- Front of a robot's ball head, radius 39 mm, cut flat at z 15.5. Datum: ball centre; x right, y up, z out of the face.
- Glass 69.6 × 1 mm, front at z 15.4, on 0.5 mm tape.
- Screen 56.2 mm, back at z 12.1, ledge 20 wide down to y -31.4.
- Camera 6 × 6 mm, nose 3.2, at y 31.
- Main board: front at z 10; 1.4 mm screws at radius 31.3, 55/125/240/303°.
- Frame: front at z 5.4; 2 mm screws at radius 32.2, 20/160/226/314°; 2.2 mm locating holes at radius 32.5, 0/174°.
- Rear cap: seam at z 0; lip radius 37.45, 2 high; sprung loops at 72/108/237/303° need room to radius 37.
- Microphone boots, 6.4 wide, at -30.5 and 210.5°.
- Touch foil 8 mm, towards 34°, z 7; a finger must find it.
- 30 N on the upper rim, 100 N on top.
- Two mould slides at most; 30,000 a year.

The shell is skin and mounting in one: PC-ABS, 1.8 mm thick, with every boss and pocket drawn along the face's axis.

The glass sits in a recess of 70 mm, 0.1 mm below the rim so that the edge is protected. Behind it a deck 1.6 mm thick carries the tape and has windows for screen and camera. Bosses for board and frame grow from the deck, and thin ribs tie the frame's bosses to the wall, since hand loads leave the shell through them.

Three features face sideways: two microphone holes and the touch spot. With two slides allowed, the right one forms both its hole and a dimple of about 10 mm, whose edge is bevelled to let the slide out. The dimple guides the finger. Behind it a flat for the foil leaves about 1.2 mm of plastic at the middle, thin enough to sense through.

Ribs form open slots, into which the microphone boots push from behind.

The part in CadQuery (millimetres):

```python
"""Front shell."""

from math import asin, cos, degrees, radians, sin, sqrt, tan
import cadquery as cq

WALL = 1.8
DRAFT, CORE_DRAFT = 1, 0.6
SEAM_GAP = 0.2
BIG_PILOT = 1.6
BIG_BOSS = 4.2
TINY_PILOT = 1.1
TINY_BOSS = 3.2
LIP_PLAY = 0.15
BALL_R = 39
ROOM_R = BALL_R - WALL
FACE_Z, GLASS_D, GLASS_T, GLASS_PLAY, GLASS_SUNK = 15.5, 69.6, 1, 0.2, 0.1
TAPE_T = 0.5
DECK_T = 1.6
GLASS_Z = FACE_Z - GLASS_SUNK - GLASS_T
DECK_Z = GLASS_Z - TAPE_T - DECK_T
SCREEN_D = 56.2
SCREEN_LEDGE = (20, 31.4)
SCREEN_PLAY = 0.25
CAMERA_Y, CAMERA_WINDOW_D = 31, 3.4
CAMERA_W = 6
CAMERA_H = 2.6
CAMERA_SEAT_D = 5.3
CAMERA_Z = DECK_Z - 0.4
DIMPLE_ANGLE, DIMPLE_Z, DIMPLE_D, DIMPLE_STEP, DIMPLE_DEPTH = 34, 7, 10.4, 0.25, 0.6
ELECTRODE_R = 36.6
MIC_Y, MIC_Z, MIC_HOLE_D = -18.1, 11, 1.2
BOOT_R = 31.5
BOOT_W = 6.4
BOOT_Z = 6.4
MIC_ANGLES = (-30.5, 210.5)
HEAD_LIP_R, HEAD_LIP_H = (36.5, 37.5), 2
SNAP_ANGLES = (72, 108, 237, 303)
SNAP_R = 35.2
SNAP_W = 8.6
SNAP_TOP = 6.6
SNAP_ROOM_R = 37
SNAP_ARC = degrees(SNAP_W / SNAP_R)
FRAME_Z = 3.8
FRAME_T = 1.6
FRAME_SCREW_R = 32.2
FRAME_SCREW_ANGLES = (20, 160, 226, 314)
FRAME_TOP = FRAME_Z + FRAME_T
FRAME_PIN_R, FRAME_PIN_ANGLES, FRAME_PIN_D = 32.5, (0, 174), 2
MAIN_BOARD_Z = 10
EAR_R = 31.3
EAR_SCREW_ANGLES = (55, 125, 237, 300)
EAR_REST_ANGLES = (190, 350)


def polar(r, angle):
    return (r * cos(radians(angle)), r * sin(radians(angle)))


def ring_of(r, angles):
    return [polar(r, a) for a in angles]


def turned(angles, points=((0, 0),)):
    """The places of some points, turned about z by each angle."""
    return [cq.Location((0, 0, 0), (0, 0, 1), a) * cq.Location((x, y, 0)) for a in angles for x, y in points]


def ball_way(angle, z):
    """The direction from the ball's centre to a point of its skin."""
    return cq.Vector(*polar(sqrt(BALL_R**2 - z**2), angle), z).normalized()


DIMPLE = cq.Location(cq.Plane(origin=(0, 0, 0), normal=ball_way(DIMPLE_ANGLE, DIMPLE_Z)))
MAIN_BOARD_SCREWS = [(-x, y) for x, y in ring_of(EAR_R, EAR_SCREW_ANGLES)]
MAIN_BOARD_RESTS = [(-x, y) for x, y in ring_of(EAR_R, EAR_REST_ANGLES)]


def at(places, shape):
    """A copy of the shape at each place."""
    return cq.Workplane("XY").pushPoints(places).eachpoint(lambda loc: shape.moved(loc))


def post(d, tip, root, draft=DRAFT):
    """A drafted round post, d across at its tip."""
    height = abs(root - tip)
    return cq.Solid.makeCone(
        d / 2, d / 2 + height * tan(radians(draft)), height, cq.Vector(0, 0, tip), cq.Vector(0, 0, root - tip)
    )


def rib(length, thick, tip, root, draft=DRAFT):
    """A drafted rib, length by thick at its tip."""
    height = abs(root - tip)
    grow = 2 * height * tan(radians(draft))
    foot = cq.Plane(origin=(0, 0, root), xDir=(1, 0, 0), normal=(0, 0, tip - root))
    return cq.Workplane(foot).rect(length + grow, thick + grow).extrude(height, taper=draft).val()


def disc(d, z0, z1):
    return cq.Solid.makeCylinder(d / 2, z1 - z0, cq.Vector(0, 0, z0))


def pilot(d, mouth, floor):
    """A cored hole for a thread-forming screw, d across at half its depth."""
    return post(d - abs(floor - mouth) * tan(radians(CORE_DRAFT)), floor, mouth, CORE_DRAFT)


def make_room():
    """The room inside, round its bosses and ribs."""
    in_deck = DECK_Z + 0.5
    # room for the rear cap's loops to spring
    snap_room = (
        cq.Workplane("XZ")
        .polyline([(SNAP_R, 0), (SNAP_ROOM_R + 0.1, 0), (SNAP_ROOM_R, SNAP_TOP + 0.4), (SNAP_R, SNAP_TOP + 0.4)])
        .close()
        .revolve(SNAP_ARC + 2, (0, 0, 0), (0, 1, 0))
        .val()
    )
    boot_sides = [(BOOT_R + 2.5, side * (BOOT_W / 2 + 0.35)) for side in (-1, 1)]
    boot_stops = [(BOOT_R - 0.56, side * (BOOT_W / 2 - 0.3)) for side in (-1, 1)]
    camera_sides = [(side * (CAMERA_W / 2 + 0.7), CAMERA_Y + 2.7) for side in (-1, 1)]
    return (
        cq.Workplane("XY")
        .sphere(ROOM_R)
        .intersect(cq.Workplane(obj=disc(2 * BALL_R, 0, DECK_Z)))
        .union(at(turned([a - SNAP_ARC / 2 - 1 for a in SNAP_ANGLES]), snap_room))
        # a flat for the touch electrode
        .cut(cq.Workplane(obj=disc(BALL_R, ELECTRODE_R, BALL_R).moved(DIMPLE)))
        .cut(at(ring_of(FRAME_SCREW_R, FRAME_SCREW_ANGLES), post(BIG_BOSS, FRAME_TOP, in_deck, 0.6)))
        .cut(at(turned(FRAME_SCREW_ANGLES, [(FRAME_SCREW_R + 3.5, 0)]), rib(4, 1, FRAME_TOP + 0.6, in_deck, 0.5)))
        .cut(at(ring_of(FRAME_PIN_R, FRAME_PIN_ANGLES), post(FRAME_PIN_D, FRAME_Z, in_deck, 0.6)))
        # bosses and rests under the main board's ears
        .cut(at(MAIN_BOARD_SCREWS, post(TINY_BOSS, MAIN_BOARD_Z, in_deck)))
        .cut(at(MAIN_BOARD_RESTS, post(TINY_BOSS / 2, MAIN_BOARD_Z, in_deck)))
        # slots for the microphone boots
        .cut(at(turned(MIC_ANGLES, boot_sides), rib(7.2, 1, BOOT_Z, in_deck, 0.5)))
        .cut(at(turned(MIC_ANGLES, boot_stops), rib(1, 2, BOOT_Z, in_deck, 0.5)))
        # the camera's pocket
        .cut(at(camera_sides, rib(1, 10, CAMERA_Z - CAMERA_H, in_deck)))
        .cut(at([(0, CAMERA_Y)], disc(CAMERA_SEAT_D, CAMERA_Z, in_deck)))
    )


def make_dimple():
    """The dimple is the touch key; its edge is bevelled to let the slide out."""
    edge_r, edge = DIMPLE_D / 2 - 0.8 * DIMPLE_STEP, sqrt(BALL_R**2 - DIMPLE_D**2 / 4) - DIMPLE_STEP
    dish_r = (edge_r**2 + DIMPLE_DEPTH**2) / (2 * DIMPLE_DEPTH)
    half = asin(edge_r / dish_r) / 2
    dimple = (
        cq.Workplane("XZ")
        .moveTo(0, edge - DIMPLE_DEPTH)
        .threePointArc((dish_r * sin(half), edge - DIMPLE_DEPTH + dish_r * (1 - cos(half))), (edge_r, edge))
        .lineTo(edge_r + 1.6, edge + 2)
        .lineTo(0, edge + 2)
        .close()
        .revolve(360, (0, 0, 0), (0, 1, 0))
    )
    return cq.Workplane(obj=dimple.val().moved(DIMPLE))


def make_front_shell():
    deck_top = DECK_Z + DECK_T
    window = cq.Workplane("XY", origin=(0, 0, CAMERA_Z - 1))
    ledge_w, ledge_h = SCREEN_LEDGE[0] + 2 * SCREEN_PLAY, SCREEN_LEDGE[1] + SCREEN_PLAY
    screen = window.circle(SCREEN_D / 2 + SCREEN_PLAY).extrude(FACE_Z)
    ledge = window.moveTo(0, -ledge_h / 2).rect(ledge_w, ledge_h).extrude(FACE_Z).edges("|Z").fillet(1.5)
    # microphone holes, along the slides
    mic_start = sqrt(ROOM_R**2 - MIC_Y**2 - MIC_Z**2) - 0.8
    mic_hole = (
        cq.Workplane("YZ", origin=(mic_start, MIC_Y, MIC_Z)).circle(MIC_HOLE_D / 2).extrude(BALL_R - mic_start)
    )
    return (
        cq.Workplane("XY")
        .sphere(BALL_R)
        .intersect(cq.Workplane(obj=disc(2 * BALL_R + 2, SEAM_GAP / 2, FACE_Z)))
        .faces(">Z")
        .edges()
        .fillet(0.4)
        .cut(make_room())
        .cut(cq.Workplane(obj=post(2 * (HEAD_LIP_R[1] + LIP_PLAY), HEAD_LIP_H, 0)))
        .cut(at(ring_of(FRAME_SCREW_R, FRAME_SCREW_ANGLES), pilot(BIG_PILOT, FRAME_TOP, DECK_Z + 0.6)))
        .cut(at(MAIN_BOARD_SCREWS, pilot(TINY_PILOT, MAIN_BOARD_Z, deck_top)))
        # seat of the glass, and windows for the screen and the camera
        .cut(cq.Workplane(obj=post(GLASS_D + 2 * GLASS_PLAY, deck_top, FACE_Z + 1)))
        .cut(screen)
        .cut(ledge)
        .cut(at([(0, CAMERA_Y)], disc(CAMERA_WINDOW_D, CAMERA_Z, FACE_Z)))
        .cut(mic_hole)
        .cut(mic_hole.mirror("YZ"))
        .cut(make_dimple())
    )


result = make_front_shell()
```
